We need a mounting plate between a bought swivel caster and the welded corner of a stand. One design must serve all four corners, which are mirror images in pairs; 1,600 pieces a year.

Datum: the caster's swivel axis. The caster's top plate is 65 x 48 mm and 2.5 mm thick, with 6 mm holes at 52 x 35. The corner above is mild steel angle with its flat flanges down, 35 mm wide. Its outer edges lie 35 mm from the axis along the 65 direction, and 15 mm along the 48 direction. So along the 48 direction the frame covers the caster to 20 mm inward of the axis, and the caster's outer holes lie just beyond the frame's edge. Up to 12 mm outside that edge is free.

One caster may carry 490 N, and its wheel touches the floor 18 mm off the axis, in any direction. Wet floors. The caster must be replaceable from below.

Nuts can't be reached above the caster's holes where the frame covers them, so the plate itself has to hold the threads. That settles mild steel 6.35 mm thick: an M5 gets more than its own diameter of thread, and the plate can be welded to the frame.

The outline is 68 x 62 mm with 5 mm corners, set 6.5 mm inward from the swivel axis. It covers the whole caster flange, sticks out 9.5 mm past the frame's edge, and reaches 37.5 mm inward to give the weld some length.

With the wheel turned outward, 490 N acts 3 mm beyond the frame's edge. That is 1.5 N m on a section 58 mm wide between the holes, or about 4 N/mm². So the threads set the thickness, not the load.

Four M5 threads match the 52 x 35 pattern. Two 7 mm holes lie at 18 mm each side of the middle, 28 mm inward. The plate is symmetrical, so one laser-cut part fits left and right corners.

The part in build123d (millimetres):

```python
"""Caster plate."""

from build123d import *

PLATE_6 = 6.35
Z = Vector(0, 0, 1)
UP = (Align.CENTER, Align.CENTER, Align.MIN)


def grid(dx, dy, x=0, y=0):
    """The four corners of a rectangle about x, y."""
    return [(x + i * dx / 2, y + j * dy / 2) for i in (-1, 1) for j in (-1, 1)]


def facing(point, way):
    """A place whose z points that way."""
    return Plane(point, z_dir=way).location


def holes(points, way, d, depth):
    """Round holes that start at the points and run that way."""
    with Locations(*(facing(p, way) for p in points)):
        Cylinder(d / 2, depth, align=UP, mode=Mode.SUBTRACT)


def level(spots, z):
    return [(x, y, z) for x, y in spots]


CASTER_PLATE = (68, 62)
CASTER_PLATE_IN = 6.5
CASTER_HOLES = grid(52, 35)  # those of a 50 mm plate caster
SPARE_HOLES, SPARE_D = [(side * 18, 28) for side in (-1, 1)], 7  # one lies in the corner that the frame leaves open

with BuildPart() as p:
    with BuildSketch():
        with Locations((0, CASTER_PLATE_IN)):
            RectangleRounded(*CASTER_PLATE, 5)
    extrude(amount=PLATE_6)
    holes(level(CASTER_HOLES, 0), Z, 5, PLATE_6)
    holes(level(SPARE_HOLES, 0), Z, SPARE_D, PLATE_6)

result = p.part
```
